This is the middle body of a hand-held air impact wrench; it holds the vane motor between the hammer case and the rear handle. Datum: centre of its front face, z rearward, y up.

- Hammer case in front: 105 mm register bore, 4 mm deep; four M8 screws at (±45, ±45); 0.5 mm gasket.
- Handle behind, at z = 74.5, on a 1 mm gasket: four M8 screws at (±45, 45) and (±45, -34).
- Motor: a stack 67.5 mm long and up to 90 mm across, ending flush with the rear face. A 52 mm hub on its front plate points forward and centres it.
- Exhaust leaves the top of the motor and must exit underneath, through a 46 mm square foam pad, 10 mm thick, centred at z = 39.
- Outside: 116 mm square, flush with the hammer case, under a rubber cover. The handle's flange stands 0.7 mm proud of that size all round.
- Load: motor torque up to 22 Nm, plus the clamping screws.
- Oily air inside. 3,000 a year.

At 3,000 a year a die pays, because the room inside would otherwise be milled out of every piece. I make it a die-cast A380 cup, open to the rear. Its 6 mm floor seats the motor's front flange, and a 52 mm bore through the floor centres the hub.

Four corner posts take the eight screws, with 19 mm of M8 thread each. They are cored from both ends, which thins the heavy metal and leaves little to drill. Between the posts the wall is about 3.5 to 4.5 mm, so it fills and freezes evenly. Outside and inside both taper toward the front for draft. So the outside has its full 116 mm only at the rear: its front edge stands 1 mm inside the hammer case's all round, and the rubber cover must follow that step.

A 3.5 mm long spigot centres the hammer case. The open space round the motor carries the exhaust from top to bottom, where nine 9 mm holes let it out. Their 570 mm² keeps back pressure low.

CAD program (FreeCAD, mm):

```python
"""Motor housing."""

import FreeCAD as App
import Part
from FreeCAD import Vector
from math import asin, cos, sin, sqrt, tan

X_JOINT = 131
X_REAR = 205
X_MOTOR = 144
GASKET = 0.5
X_HOUSING = X_JOINT + GASKET
SQUARE, BOLT_AT, CORNER_R = 58, 45, 8
BOLT_D = 8
FRONT_BOLTS = [(a * BOLT_AT, b * BOLT_AT) for b in (1, -1) for a in (1, -1)]
REAR_BOLTS = [(a * BOLT_AT, z) for z in (BOLT_AT, -34) for a in (1, -1)]
REGISTER_R = 52.5
MOTOR_R = 44
HUB_R = 26
FRONT_FLANGE = 6.5
HOUSING_L, HOUSING_WALL, HOUSING_TAPER, HOUSING_FLOOR = X_REAR - X_HOUSING, 3.5, 1, X_MOTOR - FRONT_FLANGE - X_HOUSING
BOSS_R, SPIGOT_L, THREAD_L = 7, 3.5, 19
OUTLETS, OUTLET_D = [(x, z) for x in (-12, 0, 12) for z in (27, 39, 51)], 9


def outline(points):
    """A closed wire through (x, y, corner radius)."""
    corners = [Vector(x, y, 0) for x, y, r in points]
    arcs = []
    for i, corner in enumerate(corners):
        r = points[i][2]
        before = (corners[i - 1] - corner).normalize()
        after = (corners[(i + 1) % len(corners)] - corner).normalize()
        half_angle = before.getAngle(after) / 2
        reach = r / tan(half_angle)
        middle = corner + (before + after).normalize() * (r / sin(half_angle) - r)
        arcs.append((corner + before * reach, middle, corner + after * reach))
    edges = []
    for i, (start, middle, end) in enumerate(arcs):
        edges.append(Part.LineSegment(arcs[i - 1][2], start).toShape())
        edges.append(Part.Arc(start, middle, end).toShape())
    return Part.Wire(edges)


def turned(points):
    """A body about Z from a profile of (radius, z)."""
    profile = Part.makePolygon([Vector(r, 0, z) for r, z in [*points, points[0]]])
    return Part.Face(profile).revolve(Vector(0, 0, 0), Vector(0, 0, 1), 360)


def square(grow=0):
    """The crowned square, grown or shrunk all round."""
    crown = SQUARE - CORNER_R - BOLT_AT
    side_r = (BOLT_AT ** 2 + crown ** 2) / (2 * crown)
    angle = asin(BOLT_AT / side_r)
    x = BOLT_AT + (CORNER_R + grow) * cos(angle)
    y = BOLT_AT + (CORNER_R + grow) * sin(angle)
    diagonal = BOLT_AT + (CORNER_R + grow) / sqrt(2)
    edges = []
    last = Vector(x, -y, 0)
    for c, s in ((1, 0), (0, 1), (-1, 0), (0, -1)):
        side, end, corner, start = [
            Vector(c * px - s * py, s * px + c * py, 0)
            for px, py in ((SQUARE + grow, 0), (x, y), (diagonal, diagonal), (y, x))
        ]
        edges.append(Part.Arc(last, side, end).toShape())
        edges.append(Part.Arc(end, corner, start).toShape())
        last = start
    return Part.Wire(edges)


def lofted(*levels):
    """Straight-walled body through (z, wire) levels."""
    wires = [wire.translated(Vector(0, 0, z)) for z, wire in levels]
    return Part.makeLoft(wires, True, True)


def housing_room(grow=0):
    """Crowned sides between four corner posts."""
    middle, side, post, low = SQUARE - HOUSING_WALL + 1 + grow, SQUARE - 2 * HOUSING_WALL + grow, BOLT_AT - BOSS_R + grow, REAR_BOLTS[-1][1] + BOSS_R - grow
    half = [(post, side, 1.5), (post, post, BOSS_R), (side, post, 1.5), (middle, 0, 150), (side + 1.5, low, 1.5), (post, low, BOSS_R), (post, -side, 1.5)]
    return outline([(0, middle, 150), *half, (0, -middle, 150), *[(-x, y, r) for x, y, r in half[::-1]]])


POSTS = sorted({*FRONT_BOLTS, *REAR_BOLTS})
POST_CORE = [(3.2, -1.2), (2.3, HOUSING_L / 2), (3.2, HOUSING_L + 1.2)]
SPIGOT_IN = [(REGISTER_R - HOUSING_WALL + 0.3, -SPIGOT_L), (REGISTER_R - HOUSING_WALL, 0)]

# The outside and the room within; the die leaves along Z.
outside = lofted((0, square(-HOUSING_TAPER)), (HOUSING_L, square()))
room = lofted((HOUSING_FLOOR, housing_room(-1.5 * HOUSING_TAPER)), (HOUSING_L, housing_room()))
core = turned([*POST_CORE, (0, POST_CORE[-1][1]), (0, POST_CORE[0][1])])
spigot = turned([(REGISTER_R - 0.03, -SPIGOT_L), (REGISTER_R - 0.03, 0), *SPIGOT_IN[::-1]])
hub = Part.makeCylinder(HUB_R, HOUSING_FLOOR)

housing = outside.fuse(spigot).cut(room).cut(hub)
for x, y in POSTS:
    housing = housing.cut(core.translated(Vector(x, y, 0)))

front_threads = [Part.makeCylinder(BOLT_D / 2, THREAD_L, Vector(x, y, 0)) for x, y in FRONT_BOLTS]
rear_threads = [
    Part.makeCylinder(BOLT_D / 2, THREAD_L, Vector(x, y, HOUSING_L - THREAD_L))
    for x, y in REAR_BOLTS
]
outlets = [
    Part.makeCylinder(OUTLET_D / 2, SQUARE - MOTOR_R, Vector(x, -MOTOR_R, z), Vector(0, -1, 0))
    for x, z in OUTLETS
]

result = housing.cut(front_threads).cut(rear_threads).cut(outlets)
Part.show(result)
```
